We need the housing that closes the spur gears under J1's reducer and carries J1's motor, 300 a year. Datum: J1's axis at the reducer's back face; depths go down.

The reducer's body is 152 mm across, with a 142 mm O-ring in its face and five M5 threads on 128 mm (30°, 150°, 210°, 270°, 330°; the motor is at 90°). The gear, 78 mm over its tips, turns between 3 and 14 mm down. The pinion is 30 mm over its tips. The motor's face is 42 mm down and its shaft 52 mm off the axis: 80 mm frame, 70 mm pilot, four M6 on 90. It must slide ±0.15 mm toward the gear to set the mesh.

A fixed 30 mm cable tube stands on the axis, its lower end level with the motor's face. It rises through the reducer's turning shaft, which is bored 32 mm, and a seal runs on it above. Opposite the motor, a cable hanger needs two M4 at 49 and 63 mm, 35 mm to one side. Everything stays within 113 mm of the axis. The gears run in grease, which has to be renewed without dismantling; the old grease leaves through the reducer, by an M5 hole in its side that a screw closes. Tooth force peaks at 0.38 kN.

The gears' mesh depends on how well reducer and motor line up, and the tube has only 1 mm all round in the reducer's shaft, so all their seats go into one block of 6061, milled.

A 160 mm disc lies against the reducer. A 2.5 mm lip, bored 152 mm, centres it on the body. The five screws lie inside the O-ring, so each goes in on a copper sealing washer, which keeps the grease in. The gear turns in a pocket 82 mm across and 17 deep, the pinion in a 34 mm bore, so both have 2 mm all round. A 6 mm floor closes the pocket.

Below the disc an 84 mm wide block carries the motor. Its seat is an oblong, 70 by 70.3 mm, which guides the pilot sideways and lets it slide the ±0.15 mm. It is 3.65 mm deep against a 2.5 mm pilot, which leaves room for an O-ring.

The same block holds the cable tube over 25 mm of press fit. An M6 hole through the pocket's floor takes a grease nipple, on the side away from the motor.

The part in build123d (millimetres):

```python
"""Gear case. The motor's face is z = 0 and z points up, so the reducer's back face is z = 42; the motor lies toward +y."""

import math
from typing import NamedTuple
from build123d import *

LEAD = 0.5  # chamfer at seats and spigots
COARSE = {3: 0.5, 4: 0.7, 5: 0.8, 6: 1, 8: 1.25, 10: 1.5, 12: 1.75}
CLEARANCE = {3: 3.4, 4: 4.5, 5: 5.5, 6: 6.6, 8: 9, 10: 10.5, 12: 13.5}
DRILL_POINT = math.tan(math.radians(20)) / 2  # of a 140 degree drill, times its diameter


class Servo(NamedTuple):
    frame: float
    length: float
    flange: float
    pilot: float
    bolt_circle: float
    screw: int
    screws: int
    shaft: float
    shaft_length: float
    key: tuple  # width, from, to
    end_screw: int
    plug: tuple  # width, length, height
    grams: int


SERVO_750 = Servo(80, 132, 8, 70, 90, 6, 4, 19, 35, (6, 15, 27), 5, (20, 14, 12), 2900)
PILOT_SEAT = 3.65
CYCLO_BODY = 152
CYCLO_BACK_CIRCLE = 128
MODULE = 1
PINION_TEETH = 28
GEAR_TEETH = 76
J1_MOTOR_OFFSET, J1_MESH_SLIDE = MODULE * (PINION_TEETH + GEAR_TEETH) / 2, 0.15
GEAR_CASE_D, GEAR_CASE_DISC, GEAR_CASE_DEPTH, GEAR_ROOM, GEAR_CASE_LIP = 160, 23, 42, 17, 2.5
J1_TUBE_D = 30
J1_BOW = (56, 16)
HARNESS_CLIP = (21, 26, 15, 21)
HANGER_SCREWS = (7, 22)


def facing(normal, at=0.0, u=0.0, v=0.0):
    """The plane that looks along "+x", "-y" and so on, at that place on the axis. u and v move its origin along the other two axes, in their order."""
    k, sign = "xyz".index(normal[1]), 1 if normal[0] == "+" else -1
    origin, way = [u, v], [0, 0]
    origin.insert(k, at), way.insert(k, sign)
    return Plane(tuple(origin), (0, 1, 0) if k == 0 else (1, 0, 0), tuple(way))


def circle_of(pitch_circle, count, first=None):
    """Evenly spaced; the first lies half a pitch from the u axis unless an angle is given."""
    return [polar(pitch_circle / 2, (180 / count if first is None else first) + 360 * k / count) for k in range(count)]


def polar(radius, angle):
    return radius * math.cos(math.radians(angle)), radius * math.sin(math.radians(angle))


def box_of(u0, u1, v0, v1, radius=0):
    return [(u0, v0, radius), (u1, v0, radius), (u1, v1, radius), (u0, v1, radius)]


def path_of(corners):
    """Lines (start, end, None) and arcs (start, end, centre) round the corners (u, v) or (u, v, radius). A negative radius is a chamfer."""
    turns = []
    for before, here, after in zip(corners[-1:] + corners[:-1], corners, corners[1:] + corners[:1]):
        p, radius = Vector(*here[:2]), here[2] if len(here) > 2 else 0
        if radius:
            a, b = (Vector(*before[:2]) - p).normalized(), (Vector(*after[:2]) - p).normalized()
            half = math.acos(a.dot(b)) / 2
            reach = radius / math.tan(half) if radius > 0 else -radius
            turns.append((p + a * reach, p + b * reach, p + (a + b).normalized() * (radius / math.sin(half)) if radius > 0 else None))
        else:
            turns.append((p, p, None))
    path = []
    for turn, following in zip(turns, turns[1:] + turns[:1]):
        path += [piece for piece in (turn, (turn[1], following[0], None)) if (piece[1] - piece[0]).length > 1e-6]
    return path


def inset(corners, by):
    """The outline moved inward; outward, if by is negative."""
    turn = math.copysign(1, sum(a[0] * b[1] - b[0] * a[1] for a, b in zip(corners, corners[1:] + corners[:1])))
    moved = []
    for before, here, after in zip(corners[-1:] + corners[:-1], corners, corners[1:] + corners[:1]):
        p = Vector(*here[:2])
        a, b = (p - Vector(*before[:2])).normalized(), (Vector(*after[:2]) - p).normalized()
        p += Vector(-a.Y - b.Y, a.X + b.X) * (turn * by / (1 + a.dot(b)))
        moved.append((p.X, p.Y, max((here[2] if len(here) > 2 else 0) - by * turn * math.copysign(1, a.cross(b).Z), 0)))
    return moved


def sketch_of(corners, on=Plane.XY):
    edges = [Edge.make_line(a, b) if c is None else Edge.make_three_point_arc(a, c + ((a + b) / 2 - c).normalized() * (a - c).length, b) for a, b, c in path_of(corners)]
    with BuildSketch(on) as sketch:
        add(Face(Wire(edges)))
    return sketch.sketch


def prism(corners, on, height, mode=Mode.ADD, taper=0):
    extrude(sketch_of(corners, on), height, dir=on.z_dir, taper=taper, mode=mode)


def spin(profile, on=Plane.XY, mode=Mode.ADD):
    """Revolves the corners (radius, height) about the plane's normal."""
    revolve(sketch_of(profile, Plane(on.origin, on.x_dir, -on.y_dir)), Axis(on.origin, on.z_dir), mode=mode)


def turned(profile, on=Plane.XY):
    with BuildPart() as piece:
        spin(profile, on)
    return piece.part


def keyhole(start, half, radius, corner, sweep=14):
    """A round end about the origin, with a straight tail that begins at u = start."""
    lean = math.acos((half + sweep) / (radius + sweep))
    reach = (radius * math.cos(lean) - half) / math.tan(lean) + radius * math.sin(lean)
    side = [(start, -half, corner), (-reach, -half, sweep), (-radius * math.tan(lean / 2), -radius, radius), (radius, -radius, radius)]
    return side + [(u, -v, r) for u, v, r in side[::-1]]


class Holes(NamedTuple):
    """A pattern of holes that go into the plane. depth is that of the full diameter, the thread or the reamed part."""
    on: Plane
    spots: list
    d: float
    depth: float
    kind: str = "plain"  # or "tap", "ream"
    head: tuple = ()  # a counterbore's diameter and depth
    sink: float = 0  # a countersink's diameter
    sunk: float = 0  # how far the plane lies under the metal round it
    flat: bool = False  # reamed right down to a flat floor

    @property
    def pilot(self):
        return round({"plain": self.d, "tap": self.d - COARSE.get(self.d, 0), "ream": round(self.d) - 0.2}[self.kind], 2)

    @property
    def drilled(self):
        return self.depth + {"plain": 0, "tap": 2 * COARSE.get(self.d, 0), "ream": 1}[self.kind]

    @property
    def tip(self):
        return self.depth if self.flat else self.drilled + self.pilot * DRILL_POINT

    def threads(self):
        return [{"male": False, "d": self.d, "pitch": COARSE[self.d], "from": list(self.on.from_local_coords((u, v, 0))), "to": list(self.on.from_local_coords((u, v, -self.depth)))} for u, v in self.spots]

    def places(self, lift=0.0):
        """Where the screws' heads bear, lift above the plane or the counterbore's floor."""
        return [self.on.location * Pos(u, v, lift - (self.head[1] if self.head else 0)) for u, v in self.spots]


class Seat(NamedTuple):
    """A flat-bottomed bore into the plane; one that fits is H7."""
    on: Plane
    d: float
    depth: float
    fit: bool = False
    lead: float = LEAD


def bolt_circle(on, pattern, depth, kind="plain", first=None, **words):
    """Tapped or clearance holes for a pattern (bolt circle, count, thread)."""
    pitch_circle, count, thread = pattern
    return Holes(on, circle_of(pitch_circle, count, first), thread if kind == "tap" else CLEARANCE[thread], depth, kind, **words)


def drill(*patterns):
    for h in patterns:
        mouth = [(h.head[0] / 2, 0), (h.head[0] / 2, -h.head[1]), (h.d / 2, -h.head[1])] if h.head else [(h.sink / 2, 0), (h.d / 2, (h.d - h.sink) / 2)] if h.sink else [(h.d / 2, 0)]
        below = [(h.pilot / 2, -h.depth), (h.pilot / 2, -h.drilled)] if h.kind != "plain" and not h.flat else []
        hole = turned([(0, 0), *mouth, (h.d / 2, -h.depth), *below, (0, -h.tip)])
        with Locations(*(h.on.location * Pos(u, v) for u, v in h.spots)):
            add(hole, mode=Mode.SUBTRACT)


def bore(*seats):
    for s in seats:
        mouth = [(s.d / 2 + s.lead, 0), (s.d / 2, -s.lead)] if s.lead else [(s.d / 2, 0)]
        spin([(0, 0), *mouth, (s.d / 2, -s.depth), (0, -s.depth)], s.on, Mode.SUBTRACT)


GEAR_CASE_SCREWS = [polar(CYCLO_BACK_CIRCLE / 2, angle) for angle in (30, 150, 210, 270, 330)]
CYCLO_BACK = Holes(facing("-z"), [(u, -v) for u, v in GEAR_CASE_SCREWS], 5, 9, "tap")


def tip_radius(teeth):
    return MODULE * (teeth / 2 + 1)


GEAR_CASE_TOP, GEAR_CASE_STEP = GEAR_CASE_DEPTH + GEAR_CASE_LIP, GEAR_CASE_DEPTH - GEAR_CASE_DISC
GEAR_CASE_BLOCK = box_of(-42, 42, -22, J1_MOTOR_OFFSET + 42, 10)
GEAR_CASE_OUTLINE = [(v, -u, r) for u, v, r in keyhole(-J1_MOTOR_OFFSET - 42, 42, GEAR_CASE_D / 2, 10, 11)]
GEAR_CASE_SEATS = dict(reducer=Seat(facing("+z", GEAR_CASE_TOP), CYCLO_BODY, GEAR_CASE_LIP, True),
                       gear=Seat(facing("+z", GEAR_CASE_DEPTH), 2 * tip_radius(GEAR_TEETH) + 4, GEAR_ROOM, lead=0),
                       pinion=Seat(facing("+z", GEAR_CASE_DEPTH, 0, J1_MOTOR_OFFSET), 2 * tip_radius(PINION_TEETH) + 4, GEAR_CASE_DEPTH + 1, lead=0),
                       tube=Seat(facing("+z", GEAR_CASE_DEPTH - GEAR_ROOM), J1_TUBE_D, GEAR_CASE_DEPTH - GEAR_ROOM + 1, True))
J1_MOTOR_SEAT = box_of(-SERVO_750.pilot / 2, SERVO_750.pilot / 2, *(J1_MOTOR_OFFSET + side * (SERVO_750.pilot / 2 + J1_MESH_SLIDE) for side in (-1, 1)), SERVO_750.pilot / 2)
HANGER_FACE = -HARNESS_CLIP[1] / 2  # the hanger's leg stands beside the cables that it holds
GEAR_CASE_HOLES = dict(motor=bolt_circle(facing("-z", 0, 0, J1_MOTOR_OFFSET), (SERVO_750.bolt_circle, 4, 6), 14, "tap"),
                       reducer=Holes(facing("-z", GEAR_CASE_STEP), CYCLO_BACK.spots, CLEARANCE[5], GEAR_CASE_DISC + 1, sunk=GEAR_CASE_STEP),
                       grease=Holes(facing("-z", GEAR_CASE_STEP), [(0, 35)], 6, GEAR_CASE_DISC - GEAR_ROOM + 2, "tap", sunk=GEAR_CASE_STEP),
                       hanger=Holes(facing("-z", GEAR_CASE_STEP), [(HANGER_FACE - HANGER_SCREWS[1], J1_BOW[0] + side * HANGER_SCREWS[0]) for side in (1, -1)], 4, 9, "tap", sunk=GEAR_CASE_STEP))

with BuildPart() as case:
    prism(GEAR_CASE_OUTLINE, Plane.XY.offset(GEAR_CASE_STEP), GEAR_CASE_TOP - GEAR_CASE_STEP)
    prism(GEAR_CASE_BLOCK, Plane.XY, GEAR_CASE_STEP)
    bore(*GEAR_CASE_SEATS.values())
    prism(J1_MOTOR_SEAT, Plane.XY, PILOT_SEAT, Mode.SUBTRACT)
    prism(inset(J1_MOTOR_SEAT, -LEAD), Plane.XY, LEAD, Mode.SUBTRACT, taper=45)
    drill(*GEAR_CASE_HOLES.values())

result = case.part
```
